Hollow motor shaft for a robot arm's joint. Zero is the front bearing's rear face, plus toward the reducer, mm.

- Bearings 6801 (12 × 21 × 5): 0 to 5, and −27 to −22.
- Magnet rotor, bore 18, bonded: −18 to −4.
- Reducer's wave generator: 9.5 to 16.5, then a 12 × 1 circlip. Brake hub: −40.9 to −29.1, floating. Both have 12.04 mm bores with a flat 5.54 from the axis.
- Encoder ring, bore 11, against a shoulder at −41, reaching −44.5; bonded with a weak retaining compound, which a puller parts.
- An 8 mm tube, which turns only as slowly as the joint, runs right through; its plain bush, 9 outside and 5 long, is pressed into the rear end.
- Motor and brake torque: up to 1.5 N m, 500 rpm.
- Wave generator and brake hub must come off again for service.
- 40 a year.

The 8 mm tube inside and the 12 mm bearings outside leave little wall, so the bore is 8.7 mm. At the flats 1.15 mm remains. With 1.5 N m the shear there is about 1,500 / (2 × 84 × 1.15) = 8 MPa, so free-cutting stainless 303 is ample.

The shaft is 63.5 mm long and turned from bar. Its diameters fall toward both ends from a 21 mm collar, against which the rotor is bonded on its 18 mm seat. Shoulders of 14.5 mm locate the bearings by their inner rings only.

One flat at each end drives the wave generator and the brake hub. Both slide on from their own end, and the circlip in its 11.5 mm groove keeps the generator against the end of its flat. The rear end steps down to just under 11 mm for the encoder ring, and its bore opens to 9 mm for the bush. The ring shuts the brake hub in, so for service a puller takes the ring off first.

The two flats are milled last.

The part in CadQuery (millimetres):

```python
"""Large rotor shaft. The brief's zero, the front bearing's rear face, lies at z = -55 here; plus is the same way."""

import math
import cadquery as cq

SLIP = 0.04  # comes off a shaft that slides or is bonded in

# The large arm joint. Its axis is z, the output looks to +z, and z = 0 is the middle of the moving gap.
GEAR_TOP = -6
gear_l = 40  # strain wave reducer
wall = 9
stack = 20
brake_l = 13

gear_end = GEAR_TOP - gear_l
wall_end = gear_end - wall
sleeve_end = wall_end - stack - 5
plate_end = sleeve_end - 4
brake_end = plate_end - brake_l

ROTOR_SHAFT = 12
ROTOR_FLAT = 5.5
ROTOR_BORE = 8.7
ROTOR_SEAT = 18
WAVE_FROM, WAVE_W, CLIP_GROOVE = 0.5, 7, (11.5, 1.1)  # groove for a circlip DIN 471 12 x 1
CONDUIT_BUSH = (9, 5)
RING_SEAT, RING_SHOULDERS, ROTOR_TAIL = 11, (1, -2.8), -2.5  # from the brake's back: the shoulders of the motor's and the output's ring, and the rotor shaft's end

clip_z = gear_end + WAVE_FROM + WAVE_W


def broken(profile, size=0.3):
    """A lathe profile of (diameter, z) with a chamfer on each square outside corner."""
    turn = lambda a, b, c: (b[0] - a[0]) * (c[1] - b[1]) - (b[1] - a[1]) * (c[0] - b[0])
    sense = sum(a[0] * b[1] - b[0] * a[1] for a, b in zip(profile, profile[1:] + profile[:1]))
    out = []
    for a, b, c in zip(profile[-1:] + profile[:-1], profile, profile[1:] + profile[:1]):
        legs = [((p[0] - b[0]) / 2, p[1] - b[1]) for p in (a, c)]
        if b[0] and turn(a, b, c) * sense > 0 and all(0 in leg and math.hypot(*leg) > 2.4 * size for leg in legs):
            out += [(b[0] + 2 * size * dr / math.hypot(dr, dz), b[1] + size * dz / math.hypot(dr, dz)) for dr, dz in legs]
        else:
            out.append(b)
    return out


def rotor_shaft_profile():
    front, rear, collar, tail, shoulder = gear_end + 10, sleeve_end + 3, wall_end - 4, brake_end + ROTOR_TAIL, brake_end + RING_SHOULDERS[0]
    (bush, bush_l), (groove, groove_w), seat = CONDUIT_BUSH, CLIP_GROOVE, RING_SEAT - SLIP
    return broken([
        (ROTOR_BORE, front), (ROTOR_SHAFT, front),
        (ROTOR_SHAFT, clip_z + groove_w), (groove, clip_z + groove_w), (groove, clip_z), (ROTOR_SHAFT, clip_z),
        (ROTOR_SHAFT, wall_end), (14.5, wall_end), (14.5, collar + 2),
        (ROTOR_SEAT + 3, collar + 2), (ROTOR_SEAT + 3, collar),
        (ROTOR_SEAT - SLIP, collar), (ROTOR_SEAT - SLIP, rear + 2),
        (14.5, rear + 2), (14.5, rear), (ROTOR_SHAFT, rear),
        (ROTOR_SHAFT, shoulder), (seat, shoulder), (seat, tail),
        (bush, tail), (bush, tail + bush_l), (ROTOR_BORE, tail + bush_l),
    ])


def rotor_flats():
    """Where the flats for the wave generator and the brake's hub begin, the way they run out, and their lengths."""
    return (gear_end + WAVE_FROM, 1, 10), (plate_end, -1, brake_l - RING_SHOULDERS[0])


shaft = (
    cq.Workplane("XZ")
    .polyline([(d / 2, z) for d, z in rotor_shaft_profile()])
    .close()
    .revolve(360, (0, 0, 0), (0, 1, 0))
)
for z, sense, length in rotor_flats():
    flat = (
        cq.Workplane("XY", origin=(0, 0, z))
        .center(0, ROTOR_FLAT + 1)
        .rect(ROTOR_SHAFT, 2)
        .extrude(length * sense)
    )
    shaft = shaft.cut(flat)

result = shaft
```
